An AA cell lies in an open-topped plastic box on a toy that tumbles off steps. Two of these pieces, one near each end, must keep it in, and a child must be able to take them off with bare fingers.

From the cell's axis: the box's side walls have their outer faces 9.5 mm out. At each place the walls are notched, 3.3 mm wide, down to 3 mm above the axis. On the outside, 4.2 mm below the axis, a ledge faces down and is 0.8 mm deep. The cell is 14.3 mm across, 14.5 mm at most, and weighs 23 g. There is free space above and to the sides.

The piece will be opened at every change of cell, so it should not break or work loose. 40,000 a year.

With ledges on both sides, a clip that snaps over the box needs no other part. Each leg is 3.1 mm thick with its finger pad, and ends in a 0.7 mm hook under the ledge, with 0.25 mm of play so that it always closes. Nibs rest on the floor of the notches and stop it from being pushed down onto the cell. At 3 mm wide, the clip fits the 3.3 mm notches, which keep it from sliding along.

Under the roof a curved web comes down to 7.3 mm above the axis. That just clears the largest cell, whose radius is 7.25 mm. It keeps the cell down in a fall, and stiffens the roof and shoulders so that the legs do not spread too easily. Pads on the legs stand out 1.4 mm for the fingers.

It is moulded flat in ABS and parted through its middle, so the hooks need no side cores. The force at which a leg lets go, about 4 N by estimate, is to be tested.

CAD program (build123d, mm):

```python
"""Strap. A clip over the cell, about the cell's axis: its nibs rest in the box's notches, its hooks snap under the box's ledges.
A web under its roof and shoulders keeps the cell down and stiffens it: a leg lets go at about 4 N."""

from build123d import *

BOX_AF = 19
BOX_FLAT = 8.4
CELL_D = 14.3
STRAP_W = 3
STRAP_T = 1.7
STRAP_PLAY = 0.05
STRAP_HOOK = 0.7
HOOK_PLAY = 0.25
STRAP_ROOF = 10.6
STRAP_PAD, STRAP_PAD_Z, NOTCH_Z, NIB_X, KEEPER_R, KEEPER_T, KEEPER_PLAY = 1.4, 5.5, 3, 8, 10, 1.7, 0.15


def outline(points, plane=Plane.XY, radius=0):
    """A face within the points, its corners rounded if a radius is given."""
    if sum(a[0] * b[1] - a[1] * b[0] for a, b in zip(points, points[1:] + points[:1])) < 0:
        points = points[::-1]
    with BuildSketch(plane) as sketch:
        Polygon(*points, align=None)
        if radius:
            fillet(sketch.vertices(), radius)
    return sketch.sketch


def mirrored(half):
    """A closed outline from its half at +x."""
    return half + [(-x, y) for x, y in reversed(half)]


side, flat = BOX_AF / 2 + STRAP_PLAY, BOX_FLAT / 2
out, roof, hook = side + STRAP_T, STRAP_ROOF + STRAP_T, -flat - HOOK_PLAY - 0.6
inside = [(flat + 1, STRAP_ROOF), (side - 0.3, flat + 2.4), (side - 0.3, flat + 0.6), (NIB_X, flat), (NIB_X, NOTCH_Z), (side, NOTCH_Z), (side, -flat - HOOK_PLAY),
          (side - STRAP_HOOK, -flat - HOOK_PLAY), (side - STRAP_HOOK, hook)]
outside = [(side + 0.3, hook - 2.2), (out - 0.4, hook - 2.2), (out, hook), (out + STRAP_PAD, hook + 0.6), (out + STRAP_PAD, STRAP_PAD_Z), (out, STRAP_PAD_Z + 0.4), (out - 0.2, flat + 3.1), (flat + 1.6, roof)]
half = inside + outside
with BuildPart() as strap:
    extrude(outline(mirrored(half), Plane.XY.offset(-STRAP_W / 2), 0.2), STRAP_W)
    with BuildSketch():
        add(outline(mirrored([(side + 0.5, NOTCH_Z), (side + 0.5, flat + 2.4), (flat + 1.2, STRAP_ROOF + 0.5)])))
        with Locations((0, CELL_D / 2 + KEEPER_PLAY - KEEPER_R)):
            Circle(KEEPER_R, mode=Mode.SUBTRACT)
    extrude(amount=KEEPER_T / 2, both=True)

result = strap.part
```
